A robot's torso is built from actuators and links that meet at round flanges. Two of these parts, together, hold each pair of flanges shut. Dimensions are from the joint plane and axis.

- Both flanges are 116 mm across, with a groove behind each of 111 mm diameter. The grooves end 9 mm from the joint plane.
- The link's flange has a square back, 4 mm thick.
- The actuator's flange slopes at 20°, from 3.1 mm thick at the rim to 4 mm at the groove.
- The joint carries 256 N·m of bending. Dowels help with torque, which peaks at 437 N·m.
- Nothing may stand out beyond 68 mm radius.
- The flanges are already together when the part goes on, and some joints are open from one side only.
- 60 a year, all alike.

One sloping flange is enough to turn radial pull into clamping force, so only one side of the inner groove is a wedge. Two M4 screws at 4 kN, with friction of 0.15, give 2π × 4 / (tan 28.5° + 0.15) ≈ 36 kN, taken as 35. Bending tries to open the joint with 4 × 256 / 0.116 = 8.8 kN at most.

A full ring is turned from 7075 and milled down to a joint face 0.5 mm short of the middle. The 1 mm gap between two halves lets the screws pull before the faces meet.

Each half has one threaded end and one counterbored end, so two equal parts make a pair. An M4 × 16 screw enters the thread by 6.5 mm.

The ring is 17 mm wide and 131 mm across. The 7.5 mm counterbore leaves about 104 mm² of section, or 38 MPa of direct pull. The square lip bears on the link with about 49 MPa.

The model, in CadQuery:

```python
"""Large clamp half."""

import math
import cadquery as cq

GROOVE_DEPTH = 8
V_DEPTH = 2.5
LIP_T = 4
V_SLOPE = math.tan(math.radians(20))  # on this wedge a clamp's two screws, at 4 kN each, draw the flanges together with 35 kN
V_LAND = LIP_T - V_DEPTH * V_SLOPE
CLAMP_W, CLAMP_PROUD, CLAMP_GAP, CLAMP_SCREW_IN, CLAMP_SEAT = 17, 2, 0.5, 1.5, 9

r = 63.5
root = r - GROOVE_DEPTH
rim = root + V_DEPTH

# Clamp section (r, z), with its outer corners chamfered
half_w, out, lip = CLAMP_W / 2, r + CLAMP_PROUD, root + 0.5
clamp_section = [
    (lip, -half_w),
    (out - 1, -half_w),
    (out, -half_w + 1),
    (out, half_w - 1),
    (out - 1, half_w),
    (lip, half_w),
    (lip, LIP_T - 0.5 * V_SLOPE),
    (rim + 0.3, V_LAND - 0.3 * V_SLOPE),
    (rim + 0.3, -LIP_T),
    (lip, -LIP_T),
]

half = (
    cq.Workplane("XZ")
    .polyline(clamp_section)
    .close()
    .revolve(360, (0, 0), (0, 1))
    .intersect(
        cq.Workplane("XY", origin=(0, CLAMP_GAP, 0))
        .box(3 * r, 2 * r, 2 * CLAMP_W, centered=(True, False, True))
    )
)

# Blind M4 tap, with its pilot drill
pitch, depth = 0.7, 7.6
core, deep = 4 - pitch, depth + 2.5 * pitch
clamp_tap = (
    cq.Workplane("XY", origin=(CLAMP_SCREW_IN - r, CLAMP_GAP, 0))
    .polyline([
        (0, -0.5),
        (2, -0.5),
        (2, depth),
        (core / 2, depth),
        (core / 2, deep),
        (0, deep + 0.3 * core),
    ])
    .close()
    .revolve(360, (0, 0), (0, 1))
)
half = half.cut(clamp_tap)

# Counterbored clamp screw hole
half = (
    half.copyWorkplane(cq.Workplane("ZX", origin=(r - CLAMP_SCREW_IN, 32, 0)))
    .cboreHole(4.3, 7.5, 32 - CLAMP_SEAT, 32)
)

result = half
```
